Long, wet shoots wind themselves round the axle of a cutting reel and work into its end bearing. Design a shield that turns with the reel and keeps them out. The axle is 28 mm in diameter. The bearing sits in a fixed plate, in an opening that is 43 mm across at its chamfer, and the shield is welded to the axle 1 mm in front of that plate. The reel's blades end 10 mm from the plate, and on the open side the plate's edge comes within 35 mm of the axis. The reel turns at 1,875 r/min and is hardened after welding. Each machine has two reels, so we need 20 a year.

A flat ring is enough, because the shield works by overlap: a shoot would have to turn outward, pass a 1 mm slit and come back in to reach the bearing.

The ring is 50 mm across and covers the 43 mm opening by 3.5 mm all round. It stays 10 mm inside the plate's nearest edge, so its rim doesn't stand out among the incoming shoots and catch them.

At 2 mm thick it ends 3 mm from the plate and leaves 7 mm to the blades. The 28.2 mm bore slips over the axle with just enough room for welding.

S235 sheet is laser cut, which gives both diameters in one step. It welds easily and can go through the furnace with the reel.

CAD program (CadQuery, mm):

```python
"""Wrap washer."""

import cadquery as cq

AXLE_D = 28
WRAP_D, WRAP_T = 50, 2

washer = (
    cq.Workplane("XY")
    .circle(WRAP_D / 2)
    .circle((AXLE_D + 0.2) / 2)
    .extrude(WRAP_T)
)

result = washer
```
